Between a window brush and its pole socket sits a link with two joints at right angles. Datum: centre of the lower joint, z up.

- Lower joint, axis y: it straddles a 12 mm thick lug with a round head of 13.5 mm radius, 13 mm over its two rubber washers. A hand knob at y -13 must squeeze these. Horns on the lug, 60 degrees each side of upright, reach 17.3 mm from the axis; swing must end at 50 degrees.
- Upper joint, axis x at z 48: the socket has a 32 mm ring of 36 radial teeth, 1.4 mm high at the rim, with their middle plane at x 0. Its knob bears at x 13. The socket's shoulder is 17.5 mm from the axis and must stop 26 degrees forward, toward -y.
- M6 x 35 hexagon bolts; the lower one must turn with the link.
- Loads: 1,250 N of bolt pull, 8.4 N m of twist about z, 60 N across at z 48.
- Wet; 6,000 a year.

The lower joint needs a fork that closes under a hand knob, the upper one a toothed face that does not give. One PA6-GF30 moulding does both. The teeth face along the pull, and slides form the fork and bolt hole.

The fork's gap is 12.9 mm. Its rear cheek is only 3 mm thick, so the bolt springs it onto the washers. A boss on that cheek holds the bolt head in a hexagonal pocket, between crush ribs 9.7 mm apart for a 10 mm head, so bolt and link turn together. A keel in the fork's roof, 10 degrees to each side, meets the horns at 60 - 10 = 50 degrees.

The upper disc carries 36 matching teeth, with spokes behind them that lead the bolt's pull outward. A horn beside it stops the socket at 26 degrees.

Pockets leave the neck as a closed section. It is still the weak spot, at an estimated 50 MPa, to be tested.

The part in FreeCAD (millimetres):

```python
"""Link. Fork on the swivel's axis y, toothed disc on the angle joint's axis x."""

import FreeCAD as App
import Part
from FreeCAD import Vector
from math import cos, radians, sin, sqrt, tan

DRAFT, PIN_DRAFT = 1, 0.55
RIB = 2.5
NECK_WALL = 3
LINK_L = 48
LINK_W = 30
NECK_D = 26
SHOULDER_Z, STEP_Z, STEP_FALL = 20, 30, 3.5
LUG_T = 12
LUG_R = 13.5
FORK_W = 12.9
ROOF_Z = 18
KEEL = 10
DISC_D, DISC_RIM, DISC_BACK_D, TEETH, TOOTH_H = 32, 4, 22, 36, 1.4
DISC_POCKET = 7.5
TILT_FORWARD = 26
HORN_T = 4.5
SOCKET_FOOT = 17.5
HUB_D = 16
BOLT_HOLE = 6.3
HEX_AF = 10
HEAD_H = 4
SWIVEL_SEAT = 11.5
RIBBED_AF = 9.7
HALF = NECK_D / 2
TOOTH_ROOT = TOOTH_H / 2 + 0.1
SWIVEL_HEAD = App.Placement(Vector(0, SWIVEL_SEAT, 0), App.Rotation(Vector(1, 0, 0), -90))
X, Y, Z = Vector(1, 0, 0), Vector(0, 1, 0), Vector(0, 0, 1)


def polygon(points):
    """Closed wire through the points"""
    return Part.makePolygon(points + points[:1])


def rectangle(length, width, z=0):
    """Wire centred on the z axis"""
    x, y = length / 2, width / 2
    return polygon([Vector(-x, -y, z), Vector(x, -y, z), Vector(x, y, z), Vector(-x, y, z)])


def hexagon(af, z):
    """Wire with two corners on the x axis"""
    r = af / 2 / cos(radians(30))
    return polygon([Vector(r * cos(radians(60 * k)), r * sin(radians(60 * k)), z) for k in range(6)])


def rounded_prism(core, height, draft):
    """Drafted prism that stands 1 mm round the core at its foot, with rounded corners"""
    top = core.makeOffset2D(1 - height * tan(radians(draft)))
    top.translate(Vector(0, 0, height))
    return Part.makeLoft([core.makeOffset2D(1), top], True, True)


def head_pocket():
    """A bolt's head is pressed in between six tapered crush ribs; z = 0 is its seat"""
    af = HEX_AF + 0.2
    top_af = af + 2 * HEAD_H * tan(radians(DRAFT))
    pocket = Part.makeLoft([hexagon(af, 0), hexagon(top_af, HEAD_H)], True)
    rib = Part.makeCone(0.7, 0.5, HEAD_H, Vector(RIBBED_AF / 2 + 0.7, 0, 0))
    for k in range(6):
        pocket = pocket.cut(rib.rotated(Vector(), Z, 30 + 60 * k))
    return pocket


def disc_cuts():
    """What the mould takes from a toothed disc about z: grooves, relief, pockets, notches and bolt hole. The teeth's middle plane is z = 0."""
    inner, slope = DISC_BACK_D / 2 - 1, TOOTH_H / DISC_D
    sections = []
    for r in (inner - 1, DISC_D / 2 + 1):
        w = 1.5 * r * tan(radians(180 / TEETH))
        sections.append(polygon([Vector(r, 0, slope * r), Vector(r, -w, -2 * slope * r), Vector(r, w, -2 * slope * r)]))
    groove = Part.makeLoft(sections, True, True)
    grooves = [groove.rotated(Vector(), Z, 360 / TEETH * k) for k in range(TEETH)]

    # six spokes lead the bolt's pull out to the teeth
    inset = DISC_POCKET * tan(radians(DRAFT))
    outer_r, inner_r = inner - 0.9, HEX_AF / 2 + 1.5
    pockets = Part.makeCone(outer_r, outer_r - inset, DISC_POCKET)
    pockets = pockets.cut(Part.makeCone(inner_r, inner_r + inset, DISC_POCKET))
    x, y = -DISC_D / 2, RIB / 2
    spoke = Part.Face(polygon([
        Vector(x, -y, 0), Vector(x, y, 0), Vector(x, y + inset, DISC_POCKET), Vector(x, -y - inset, DISC_POCKET),
    ])).extrude(Vector(DISC_D, 0, 0))
    for k in range(3):
        pockets = pockets.cut(spoke.rotated(Vector(), Z, 30 + 60 * k))

    spread = 2 * HALF * tan(radians(2 * DRAFT))
    notch = Part.makeLoft([rectangle(6, 5.6, DISC_RIM), rectangle(6 + spread, 5.6 + spread, DISC_RIM + HALF)], True)
    notch.translate(Vector(DISC_BACK_D / 2 + 3.4, 0, 0))
    notches = [notch.rotated(Vector(), Z, -132 + 44 * k) for k in range(7)]
    bolt = Part.makeCone(BOLT_HOLE / 2, BOLT_HOLE / 2 + 0.25, HALF + 1, Vector(0, 0, -1))
    relief = Part.makeCylinder(inner, 2 * TOOTH_ROOT, Vector(0, 0, -TOOTH_ROOT))
    return relief.multiFuse(grooves).fuse(pockets).multiFuse(notches).fuse(bolt)


def make_disc():
    """Its face stands beyond the crests, so that the grooves leave them pointed."""
    profile = [(0, -0.55 * TOOTH_H), (DISC_D / 2 - 0.05, -0.55 * TOOTH_H), (DISC_D / 2, TOOTH_ROOT), (DISC_D / 2 - 0.04, DISC_RIM),
               (DISC_BACK_D / 2, HALF), (0, HALF)]
    return Part.Face(polygon([Vector(r, 0, z) for r, z in profile])).revolve(Vector(), Z, 360)


def fork_core():
    """The fork's slot round its keel, and two pockets that leave head and neck as closed sections"""
    draft, keel = tan(radians(PIN_DRAFT)), ROOF_Z * tan(radians(KEEL))
    # the draft leads the washers in, and is gone once the rear cheek is sprung shut
    x = LINK_W / 2 + 3
    core = Part.Face(polygon([
        Vector(-x, side * (FORK_W / 2 - z * draft), z)
        for side, z in ((-1, -LINK_W), (1, -LINK_W), (1, ROOF_Z), (-1, ROOF_Z))
    ])).extrude(Vector(2 * x, 0, 0))
    # the keel stands clear of the rear cheek
    keel_h = ROOF_Z - LUG_R - 0.5
    shrink = 2 * keel_h * tan(radians(KEEL))
    keel_solid = Part.makeLoft([
        rectangle(2 * keel, FORK_W, ROOF_Z),
        rectangle(2 * keel - shrink, FORK_W - shrink, ROOF_Z - keel_h),
    ], True)
    core = core.cut(keel_solid.translated(Vector(0, -1.5, 0)))

    r = HALF - 0.5 - NECK_WALL - 1
    y = (LUG_T + 0.4) / 2 - 1
    near, far = -(keel + 0.3 + 1), -sqrt(r**2 - y**2)
    pocket = Part.Wire([
        Part.makeLine(Vector(near, -y, 0), Vector(near, y, 0)),
        Part.makeLine(Vector(near, y, 0), Vector(far, y, 0)),
        Part.Arc(Vector(far, y, 0), Vector(-r, 0, 0), Vector(far, -y, 0)).toShape(),
        Part.makeLine(Vector(far, -y, 0), Vector(near, -y, 0)),
    ])
    for angle, top in ((0, STEP_Z - 2 * NECK_WALL), (180, LINK_L - HALF)):
        solid = rounded_prism(pocket, top - ROOF_Z, DRAFT)
        solid.Placement = App.Placement(Vector(0, 0, ROOF_Z), App.Rotation(Z, angle))
        core = core.fuse(solid)
    return core


def link_slot():
    """Cores the head above the keel, from behind"""
    height = STEP_Z - SHOULDER_Z - 4
    slot = rounded_prism(rectangle(NECK_WALL - 2, height - 2), NECK_D - 4, PIN_DRAFT)
    slot.Placement = App.Placement(Vector(0, HALF, SHOULDER_Z + 0.5 + height / 2), App.Rotation(X, 90))
    return slot


def knob_pockets():
    """Pockets round the knob's boss, parted by two ribs"""
    depth = HALF - cheek
    spread = depth * tan(radians(DRAFT))
    sections = []
    for y, inset in ((-HALF, 0), (-cheek, spread)):
        r, top = LINK_W / 2 - 4 - inset, SHOULDER_Z - 0.5 - inset
        sections.append(Part.Wire([
            Part.makeLine(Vector(-r, y, top), Vector(-r, y, 0)),
            Part.Arc(Vector(-r, y, 0), Vector(0, y, -r), Vector(r, y, 0)).toShape(),
            Part.makeLine(Vector(r, y, 0), Vector(r, y, top)),
            Part.makeLine(Vector(r, y, top), Vector(-r, y, top)),
        ]))
    pockets = Part.makeLoft(sections, True, True)
    hub = Part.makeCone(HUB_D / 2, HUB_D / 2 + spread, depth, Vector(0, -HALF, 0), Y)
    rib = Part.Face(polygon([
        Vector(-1, -HALF, -SHOULDER_Z), Vector(1, -HALF, -SHOULDER_Z),
        Vector(1 + spread, -cheek, -SHOULDER_Z), Vector(-1 - spread, -cheek, -SHOULDER_Z),
    ])).extrude(Vector(0, 0, 2 * SHOULDER_Z))
    pockets = pockets.cut(hub)
    for x in (2 - HUB_D / 2, HUB_D / 2 - 2):
        pockets = pockets.cut(rib.translated(Vector(x, 0, 0)))
    return pockets


disc = App.Placement(Vector(0, 0, LINK_L), App.Rotation(Vector(1, 0, 1), 180))
cheek = FORK_W / 2 + NECK_WALL

x, y = LINK_W / 2, HALF
link = Part.Face(Part.Wire([
    Part.makeLine(Vector(-x, y, SHOULDER_Z), Vector(-x, y, 0)),
    Part.Arc(Vector(-x, y, 0), Vector(0, y, -x), Vector(x, y, 0)).toShape(),
    Part.makeLine(Vector(x, y, 0), Vector(x, y, SHOULDER_Z)),
    Part.makeLine(Vector(x, y, SHOULDER_Z), Vector(-x, y, SHOULDER_Z)),
])).extrude(Vector(0, -NECK_D, 0))
rims = [
    e for e in link.Edges
    if abs(abs(e.CenterOfMass.y) - HALF) < 1e-4 and e.CenterOfMass.z < SHOULDER_Z - 1e-4
]
link = link.makeChamfer(2, rims)
octagon = [(x, 2 - y), (x, y - 2), (x - 2, y), (2 - x, y), (-x, y - 2), (-x, 2 - y), (2 - x, -y), (x - 2, -y)]
shoulder = Part.makeLoft([
    polygon([Vector(px, py, SHOULDER_Z) for px, py in octagon]),
    Part.Wire([Part.makeCircle(HALF - 0.5, Vector(0, 0, SHOULDER_Z + 5))]),
], True)
neck = Part.makeCylinder(HALF - 0.5, LINK_L - SHOULDER_Z, Vector(0, 0, SHOULDER_Z))
link = link.fuse(shoulder).fuse(neck)

# for the socket's disc
room = Part.Face(polygon([
    Vector(TOOTH_ROOT, HALF, STEP_Z), Vector(TOOTH_ROOT, HALF, LINK_L),
    Vector(-HALF, HALF, LINK_L), Vector(-HALF, HALF, STEP_Z - STEP_FALL),
])).extrude(Vector(0, -NECK_D, 0))
corner = [e for e in room.Edges if (e.CenterOfMass - Vector(TOOTH_ROOT, 0, STEP_Z)).Length < 1e-4]
link = link.cut(room.makeFillet(1.5, corner))
toothed = make_disc()
toothed.Placement = disc
link = link.fuse(toothed)
cuts = disc_cuts()
cuts.Placement = disc
link = link.cut(cuts)

# the horn that stops the socket
foot = [Vector(px, py, 0) for px, py in (
    (0, DISC_D / 2 - 1), (-5, SOCKET_FOOT), (0.5 - HALF, SOCKET_FOOT), (0.5 - DISC_D / 2, 0), (-HALF, 0), (-8, 8))]
inset = HORN_T * tan(radians(DRAFT))
top = []
for a, b, c in zip(foot[-1:] + foot[:-1], foot, foot[1:] + foot[:1]):
    u, v = (b - a).normalize(), (c - b).normalize()
    top.append(b + (v - u) * (inset / u.cross(v).z) + Vector(0, 0, HORN_T))
horn = Part.makeLoft([polygon(foot), polygon(top)], True, True)
horn.Placement = App.Placement(
    Vector(TOOTH_ROOT, 0, LINK_L),
    App.Rotation(Vector(1, 1, 1), 120) * App.Rotation(Z, TILT_FORWARD),
)
link = link.fuse(horn)

# the rear cheek is thin, so that the knob springs it onto the washers
rear = Part.Face(polygon([
    Vector(-LINK_W, cheek, -LINK_W), Vector(-LINK_W, HALF, -LINK_W),
    Vector(-LINK_W, HALF, SHOULDER_Z + 4), Vector(-LINK_W, cheek, ROOF_Z - 1),
])).extrude(Vector(2 * LINK_W, 0, 0))
link = link.cut(rear)

# boss for the bolt's head
boss_h = SWIVEL_SEAT + HEAD_H - cheek
boss_r = HUB_D / 2 + 0.5
boss = Part.makeCone(boss_r, boss_r - boss_h * tan(radians(DRAFT)), boss_h, Vector(0, cheek, 0), Y)
link = link.fuse(boss).cut(knob_pockets())

link = link.cut(fork_core()).cut(link_slot())
head = head_pocket()
head.Placement = SWIVEL_HEAD
link = link.cut(head)
link = link.cut(Part.makeCylinder(BOLT_HOLE / 2, 2 * LINK_W, Vector(0, -LINK_W, 0), Y))

result = link.removeSplitter()
Part.show(result)
```
